Lower housing of a turning camera head on a robot's mast.
- Datum: top of the mast's flange, on the mast axis.
- The flange is 58 mm square. It has a central boss, 36 mm across and 15 mm high, and four M4 screws coming up at ±22, ±22.
- Those screws end in a pan motor, 72 mm across, whose underside must lie at 11 mm. The housing carries it.
- A turning ring of 104 mm outside diameter begins at 29.6 mm and must not rub. The outsides should match.
- Two foil antennas for 2.4 GHz, 20 mm high and 52 mm long, go inside, opposite each other. Nothing may screen them.
- Motor torque 1 N m; the head weighs under 1 kg.
- Rain, sun and knocks.
- 100 a year.

The antennas rule out metal, and 100 pieces a year do not justify a mould, so the housing is printed from PA12 powder.

It is an open cup, 104 mm outside and 29 mm high, which leaves 0.6 mm below the turning ring. The wall is 2.5 mm and the floor 3 mm. A 37 mm hole lets the mast's boss through.

Four posts of 11 mm stand on the floor and end at 11 mm, where the motor rests. The M4 screws pass through them, so their clamping force goes straight down the posts and does not bend the floor. Between the 72 mm motor and the wall 13.5 mm remain all round. The smooth inner wall there takes both foils with their leads.

Rain gets in through the 0.6 mm gap. In a cup without a drain it would gather on the floor and could rise round the foils, and water screens them. The floor therefore has four 5 mm holes, 45 mm from the axis: one in front of the middle of each foil and two midway between the foils, so that water also runs off when the robot leans to any of its four sides. They begin 42.5 mm from the axis, and the flange's sides end at 29 mm, so it leaves them open.

The model, in CadQuery:

```python
"""Head base."""

import cadquery as cq

CLEARANCE = {2.5: 2.9, 3: 3.4, 4: 4.5, 5: 5.5, 6: 6.6}
MAST_SCREWS = [(x, y) for x in (-22, 22) for y in (-22, 22)]
DRAINS = [(-45, 0), (45, 0), (0, -45), (0, 45)]  # outside the mast's flange; two lie in front of the antennas
HEAD_BASE_D = 104
HEAD_BASE_H = 29
SHELL = 2.5
PAN_Z = 11

base = (
    cq.Workplane("XY")
    .circle(HEAD_BASE_D / 2)
    .extrude(HEAD_BASE_H)
    .faces("<Z")
    .edges()
    .chamfer(0.8)
    .faces(">Z")
    .workplane(origin=(0, 0, HEAD_BASE_H))
    .circle(HEAD_BASE_D / 2 - SHELL)
    .cutBlind(3 - HEAD_BASE_H)
    .copyWorkplane(cq.Workplane("XY"))
    .circle(37 / 2)
    .cutBlind(3)
)

screw_posts = cq.Workplane("XY").pushPoints(MAST_SCREWS).circle(11 / 2).extrude(PAN_Z)
screw_holes = cq.Workplane("XY").pushPoints(MAST_SCREWS).circle(CLEARANCE[4] / 2).extrude(PAN_Z)
drains = cq.Workplane("XY").pushPoints(DRAINS).circle(5 / 2).extrude(3)

result = base.union(screw_posts).cut(screw_holes).cut(drains)
```
